Slices of 0.5 to 10 mm come off a round knife in a kebab grill and must be peeled from its back and turned out of the housing, or they clog it. The datum is the blade's axis at the housing's floor. The blade is 130 mm across, turns at 3,000 rpm, and its flat back runs 15 mm above the floor out to a radius of 57 mm; from there a bevel rises to the edge. The floor ends on a straight line 42 mm below the axis, where the housing is open. Two M4 motor screws pass through the floor 23.6 mm below the axis and 23.6 mm to either side. A shaft seal takes up the middle to a radius of 18 mm. Hot fat and meat touch the part, and it is washed daily. One per grill, 300 a year.

A slice leaves close behind the blade, so a thin ramp has to reach almost to the blade's back. I cut the part from 0.8 mm stainless 304 by laser and bend it once, by 45 degrees.

The flat part lies on the floor from 18 to 42 mm below the axis, clear of the seal. The two motor screws pass through 4.5 mm holes and clamp it, so it needs no screws of its own. The bend sits at the floor's edge. From there the ramp climbs until the middle of its tip is 14.7 mm above the floor, which leaves 0.3 mm to the blade. With a straight tip 0.5 mm further back, the gap would be 0.6 mm in the middle, and the bevel would open it to 2.0 mm toward the ends: a slice of 0.5 mm could slip through and clog the housing. So the tip follows the bevel. It is level over the middle 25 mm, and from there the ramp grows longer, by 1.8 mm at 29 mm to either side. This keeps the gap at 0.3 mm over these 58 mm. There the tip must end to stay behind the rim, and its corners slope back to 33 mm, where the gap is 2.0 mm. Only the edges of slices over 58 mm wide meet that gap, and they hang on a middle that the ramp turns out.

The sheet is 96 mm wide at the bend and narrows to 66 mm at the tip's corners and 58 mm at its end, so that it follows the blade's rim and stays behind it. The small gap depends on the bend's angle: one degree moves the tip by 0.25 mm in the middle and 0.27 mm at its ends. So it must be set to 0.3 mm with a feeler gauge at assembly, by bending the ramp, and checked by turning the blade by hand, with the plug pulled and a cut-resistant glove on.

The model, in build123d:

```python
"""Slice deflector. The origin is on the blade's axis, and the housing's floor lies at z = 10; z points to the blade, y up."""

import math
from build123d import *

X, Y, Z = Vector(1, 0, 0), Vector(0, 1, 0), Vector(0, 0, 1)
HIGH = (Align.CENTER, Align.CENTER, Align.MAX)
CUT = Mode.SUBTRACT


def sin(angle):
    return math.sin(math.radians(angle))


def square(across, up=None):
    """The four corners of a hole pattern about its middle."""
    return [(u * across / 2, v * (up or across) / 2) for u in (-1, 1) for v in (-1, 1)]


THIN = 0.8
CLEAR = {3: 3.4, 4: 4.5, 5: 5.5, 6: 6.6, 8: 9}  # ISO 273 medium
NEMA_HOLES = 47.14
HOUSING_FLOOR = 10
HOUSING_CHORD = -42
KNIFE_HOLES = [Pos(u, v, HOUSING_FLOOR) for u, v in square(NEMA_HOLES)]
KNIFE_SCREWS = [hole * Pos(0, 0, THIN * (hole.position.Y < 0)) for hole in KNIFE_HOLES]  # the lower two also hold the deflector
DEFLECTOR_HALF, DEFLECTOR_TOP, DEFLECTOR_RISE = (48, 33), -18, 13.8  # it peels the slice off the blade's back and turns it out
DEFLECTOR_REACH = [(12.5, 0.47), (21, 1.24), (29, 2.28)]  # distance from the middle, and how far the tip reaches past its corners there: 0.3 from the blade's back and bevel


def prism(plane, corners, height, radius=0, mode=Mode.ADD):
    with BuildSketch(plane) as sketch:
        Polygon(*corners, align=None)
        if radius:
            fillet(sketch.vertices(), radius)
    extrude(sketch.sketch, height, dir=plane.z_dir, mode=mode)


def holes(places, d, depth, start=0):
    """Holes under places, from start to start + depth below each."""
    with Locations(*[place * Pos(0, 0, -start) for place in places]):
        Cylinder(d / 2, depth, align=HIGH, mode=CUT)


def beside(points, t):
    """The line that runs t to the left of a line through points."""
    path = [Vector(*point) for point in points]
    lefts = [Z.cross(b - a).normalized() for a, b in zip(path, path[1:])]
    return [p + (a + b) * (t / (1 + a.dot(b))) for p, a, b in zip(path, lefts[:1] + lefts, lefts + lefts[-1:])]


def folded(plane, points, t, length):
    """A sheet bent along the plane's normal. One face runs through points, the metal lies to their left; inner radii are t."""
    near, far = [Vector(*point) for point in points], beside(points, t)
    with BuildSketch(plane) as sketch:
        Polygon(*[(p.X, p.Y) for p in near + far[::-1]], align=None)
        for k in range(1, len(near) - 1):
            left_turn = (near[k] - near[k - 1]).cross(near[k + 1] - near[k]).Z > 0
            for corner, radius in zip((near[k], far[k]), (2 * t, t) if left_turn else (t, 2 * t)):
                fillet(sketch.vertices().sort_by_distance(corner)[0], radius)
    extrude(sketch.sketch, length, dir=plane.z_dir)


(root, tip), length = DEFLECTOR_HALF, DEFLECTOR_RISE / sin(45)
ramp = Plane(origin=(0, HOUSING_CHORD, HOUSING_FLOOR), x_dir=-X, z_dir=Y + Z)
with BuildPart() as sheet:
    folded(Plane.YZ.offset(-root), [(HOUSING_CHORD - DEFLECTOR_RISE, HOUSING_FLOOR + DEFLECTOR_RISE), (HOUSING_CHORD, HOUSING_FLOOR), (DEFLECTOR_TOP, HOUSING_FLOOR)], THIN, 2 * root)
    for side in (-1, 1):  # it follows the blade's rim
        prism(ramp, [(side * root, 3), (side * root, length), (side * tip, length)], THIN, mode=CUT)
    half = [(u, length + reach) for u, reach in DEFLECTOR_REACH] + [(tip, length)]
    prism(ramp, half + [(-u, v) for u, v in half[::-1]], THIN)  # the tip follows the blade's bevel
    holes(KNIFE_SCREWS, CLEAR[4], THIN)

result = sheet.part
```
